- Ties the upper ends of the two pivot bolts of a folding propeller, whose hub clamp holds their lower ends.
- Datum: the rotor's axis. The bolts are 46 mm either side of it, with 10 mm shoulders.
- At 3200 rpm each blade pulls outward with 7.5 kN, of which 3.9 kN reaches this part at each bolt.
- Below it at each bolt lies a plastic washer of 42 mm diameter, which needs a flat seat all over.
- From washer to bolt head there are 3.7 mm. A flattened disc spring takes 0.7 mm of that.
- Four hub screws with 9.5 mm heads sit lower down, at 9 mm along and 20 mm across from the axis. A wrench must reach them from above with this part fitted.
- Between the bolts stand the hub clamp's two stop posts for the blades, 47 mm over both and 26 mm wide. They end 0.3 mm below this part.
- Outdoors, wet. 240 a year.

The two blades pull against each other, so this is a tie in plain tension, and a flat plate does it. The bolts leave 3 mm for its thickness.

Round ends of 44 mm cover the washers. Between them the plate narrows to 28 mm, so its edge passes 1.25 mm inside the hub screws' heads and a wrench reaches them. The waist still carries the pull easily: 3900 / (28 x 3) = 46 MPa. Fillets of 7 mm lead into it.

The holes decide the material. Each shoulder presses on 10 x 3 mm, or 130 MPa at full speed, and is loaded anew at every start. 7075-T6 bears that with a good margin. The plate is laser-cut, but its holes are cut small and reamed to 10.1 mm, because a loose or rough hole would let the bolt lean before the plate helped it. Anodising keeps the wet off.

The model, in CadQuery:

```python
"""Clamp plate."""

import cadquery as cq

PIVOT_X = 46
ROOT_D = 44
CLAMP_TOP_T = 3
CLAMP_HOLE = 10.1
BLADE_STOP = (47, 26)

waist = BLADE_STOP[1] + 2
pivots = [(-PIVOT_X, 0), (PIVOT_X, 0)]

result = (
    cq.Workplane("XY")
    .rect(2 * PIVOT_X, waist)
    .extrude(CLAMP_TOP_T)
    .pushPoints(pivots)
    .circle(ROOT_D / 2)
    .extrude(CLAMP_TOP_T)
    .edges("|Z")
    .filter(lambda e: abs(abs(e.Center().y) - waist / 2) < 0.01)
    .fillet(7)
    .pushPoints(pivots)
    .circle(CLAMP_HOLE / 2)
    .cutBlind(CLAMP_TOP_T)
)
```
